- Carries the M6 × 1 adjusting screw of a hand clamp at the end of a sheet-metal handle.
- Datum: the plane of the handle's outer end edge, a ring 11 mm across with a 3.8 mm slit, in 2.28 mm case-hardening sheet. The ring's end can be trimmed to suit, and must end up concentric with the thread.
- The screw pushes outward with 4.1 kN, away from the handle, so the joint is in tension.
- Inside the handle, a round link tail comes down to the datum plane at the widest setting. At least 6 mm of thread must still be engaged then.
- Outside, the screw's knob comes no nearer than 17 mm to the plane.
- The thread is turned by hand, often dry and dusty.
- 100,000 a year.

Sheet of 2.28 mm would hold little more than two threads, so the thread gets its own piece: a cold-headed bush of 16MnCr5. That steel welds while soft and can then be case hardened together with the handle.

The bush is 8.5 mm long and 9.5 mm across, and flares to 11 mm at the inner end to match the ring. That end is a hollow 20° cone, which centres the ring during resistance butt welding and keeps metal out of the link tail's way. On the thread the cone leaves 7.6 mm of length, 1.27 diameters, and the whole of it stays engaged at the widest setting. The weld has about 54 mm², so the mean pull is 4100 / 54 = 76 MPa; bending adds to that. The thread is tapped after welding, so that the weld's heat doesn't distort it, and before hardening, while a tap still cuts. Hardening can distort it too, so it is gauged afterwards. A 0.3 mm chamfer breaks the outer edge where fingers turn the screw.

CAD program (CadQuery, mm):

```python
"""Barrel. Its outer end lies on z = 0, and the brief's datum on z = BARREL_L."""

from math import radians, tan
import cadquery as cq

BARREL_D, BARREL_L, BARREL_FLARE, BARREL_EDGE = 9.5, 8.5, 1.5, 0.3
NECK_D = 11
SEAT_ANGLE = 20                     # a hollow cone in the barrel centres that ring
THREAD_D = 6


def seat(radius):
    """The height of the barrel's hollow cone at that radius."""
    return BARREL_L - (NECK_D / 2 - radius) * tan(radians(SEAT_ANGLE))


def barrel_outside():
    """Radius and height. The mouth lies on z = 0."""
    side = BARREL_D / 2
    return [(side - BARREL_EDGE, 0), (side, BARREL_EDGE), (side, BARREL_L - BARREL_FLARE), (NECK_D / 2, BARREL_L)]


result = (
    cq.Workplane("XZ")
    .polyline([(THREAD_D / 2, 0), *barrel_outside(), (THREAD_D / 2, seat(THREAD_D / 2))])
    .close()
    .revolve(360, (0, 0, 0), (0, 1, 0))
)
```
